- Job: the face of a robot arm to which customers bolt grippers, to ISO 9409-1-50-4-M6 (four M6 on 50 mm, 63 mm pilot, 31.5 mm recess, 6 mm dowel).
- Datum: centre of the tool face; depths run back into the arm.
- Head behind it: seat at 16 mm depth, 45.5 mm bore, eight M4 threads on 53 mm from 22.5°, a 3 mm dowel at 180°. The screws go in from the tool side.
- A 110 mm light ring ends at 16.8 mm depth and is held down by this part through soft foam.
- A 3.5 mm cable comes up the axis, arches to 11 mm depth, and leaves at 0° through an 8 mm slot in the head, which begins at a radius of 23 mm.
- Hose bracket: two M4 screws at x = ±9, y = 48.5, on a face at 6 mm depth. A snagged hose pulls each out with 1.3 kN.
- 10 kg tool, torque up to 95 N m, coolant mist.
- Quantity: 400 a year.

The standard fixes the front; my work is to fit everything else behind it. The part is turned from 6061 bar, so that pilot, recess and rear spigot share one axis, then drilled and milled.

A disc of 110 mm, 10 mm thick, covers the light ring and presses on its foam. The 63 mm pilot stands 6 mm above it.

The eight M4 screws sit at 22.5° and every 45° from there, which puts them between the M6 threads and the dowel, with about 3 mm of metal between holes. Their heads are sunk 6.5 mm, so they end 2.5 mm under the tool face. At 5 kN each and a friction of 0.15 they carry 8 × 5,000 × 0.15 × 0.0265 = 159 N m, over the 95 asked.

Behind, a 38 mm pocket and an 8 mm wide way give the cable room to bend. The pocket stops at 10 mm depth, which leaves a 4 mm floor under the recess. The bracket's threads are blind, so mist cannot pass through them.

The model, in OpenSCAD:

```openscad
/*
Tool flange. Its face is ISO 9409-1-50-4-M6.

z = 0 is the seam of the arm's last joint. The tool face lies at z = 73 and looks along +z, so a depth behind it is 73 - z.
*/

$fn = 96;
eps = 0.01;

LEAD = 0.5;  // lead-in chamfers
SLIP = 0.04;
PITCH = [[4, 0.7], [6, 1]];
CLEAR = 4.5;  // M4
WASHER = 9;  // hardened and captive, under the heads of the links' screws
DOWEL_LEAD = 0.4;
PIN = 3;
PIN_IN = 5;

link_pcd = 36;
spot = link_pcd + WASHER + 0.5;

HEAD_TOP = 57;
HEAD_SLOT = 8;
LIGHT_RING = 110;
FLANGE_THICK = 10;
FLANGE_PCD = 53;
FLANGE_SCREWS = 8;
FLANGE_TURN = 22.5;
FLANGE_SPIGOT = 2;
FLANGE_POCKET = 38;  // room for the cable's bend
FLANGE_POCKET_DEEP = 8;
FLANGE_WAY = 26;  // how far out the centre of its way's round end lies
FLANGE_PIN_TURN = 180;  // the dowel in the head

// ISO 9409-1-50-4-M6
ISO_PILOT = 63;
ISO_HIGH = 6;
ISO_PCD = 50;
ISO_RECESS = 31.5;
ISO_DOWEL = 6;

TOOL_FACE = HEAD_TOP + FLANGE_THICK + ISO_HIGH;
BRACKET_SCREWS = [9, 48.5];

function polar(d, turn) = [d / 2 * cos(turn), d / 2 * sin(turn)];

function circle_of(pcd, count, turn = 0) =
    [for (k = [0 : count - 1]) polar(pcd, turn + 360 * k / count)];

// Holes down from the face at z.
module drilled(d, depth, points, z) {
    for (p = points)
        translate([p[0], p[1], z - depth])
            cylinder(d = d, h = depth + eps);
}

function tap_drill_depth(size, depth) = depth + 3 * lookup(size, PITCH);

// Blind tapped holes, down from the face at z.
module tapped(size, depth, points, z) {
    drilled(size, depth, points, z);
    drilled(size - lookup(size, PITCH), tap_drill_depth(size, depth), points, z);
}

// A reamed hole, with its lead-in, down from z = 0.
module dowel_hole(d, depth) {
    rotate_extrude()
        polygon([
            [0, eps],
            [d / 2 + DOWEL_LEAD, eps],
            [d / 2 + DOWEL_LEAD, 0],
            [d / 2, -DOWEL_LEAD],
            [d / 2, -depth],
            [0, -depth]
        ]);
}

flange_points = circle_of(FLANGE_PCD, FLANGE_SCREWS, FLANGE_TURN);
iso_points = circle_of(ISO_PCD, 4, 45);
bracket_points = [for (i = [-1, 1]) [i * BRACKET_SCREWS[0], BRACKET_SCREWS[1]]];

ISO_DOWEL_POINT = polar(ISO_PCD, 90);
FLANGE_PIN_POINT = polar(FLANGE_PCD, FLANGE_PIN_TURN);
FLANGE_SINK = 7.5;
FLANGE_SINK_DEEP = 6.5;
ISO_THREAD = 10;
BRACKET_THREAD = 6.3;
FLANGE_CEILING = HEAD_TOP - FLANGE_SPIGOT + FLANGE_POCKET_DEEP;

module flange_profile() {
    front = TOOL_FACE - ISO_HIGH;
    back = HEAD_TOP - FLANGE_SPIGOT;
    recess = ISO_RECESS / 2;
    pilot = ISO_PILOT / 2;
    rim = LIGHT_RING / 2;
    spigot = (spot - SLIP) / 2;
    pocket = FLANGE_POCKET / 2;

    polygon([
        [0, front],
        [recess, front],
        [recess, TOOL_FACE - LEAD], [recess + LEAD, TOOL_FACE],
        [pilot - LEAD, TOOL_FACE], [pilot, TOOL_FACE - LEAD],
        [pilot, front],
        [rim - 1, front], [rim, front - 1],
        [rim, HEAD_TOP + 0.3], [rim - 0.3, HEAD_TOP],
        [spigot, HEAD_TOP],
        [spigot, back + LEAD], [spigot - LEAD, back],
        [pocket + LEAD, back], [pocket, back + LEAD],
        [pocket, FLANGE_CEILING],
        [0, FLANGE_CEILING]
    ]);
}

module cable_way() {
    translate([0, 0, FLANGE_CEILING])
        mirror([0, 0, 1])
            linear_extrude(FLANGE_POCKET_DEEP + eps)
                hull()
                    for (x = [0, FLANGE_WAY])
                        translate([x, 0])
                            circle(d = HEAD_SLOT);
}

module flange() {
    difference() {
        rotate_extrude($fn = 240)
            flange_profile();

        cable_way();
        drilled(CLEAR, TOOL_FACE - HEAD_TOP + eps, flange_points, TOOL_FACE);
        drilled(FLANGE_SINK, FLANGE_SINK_DEEP, flange_points, TOOL_FACE);
        tapped(6, ISO_THREAD, iso_points, TOOL_FACE);
        drilled(ISO_DOWEL - 0.02, 6, [ISO_DOWEL_POINT], TOOL_FACE);
        translate([FLANGE_PIN_POINT[0], FLANGE_PIN_POINT[1], HEAD_TOP])
            rotate([180, 0, 0])
                dowel_hole(PIN + 0.02, PIN_IN);
        tapped(4, BRACKET_THREAD, bracket_points, HEAD_TOP + FLANGE_THICK);
    }
}

flange();
```
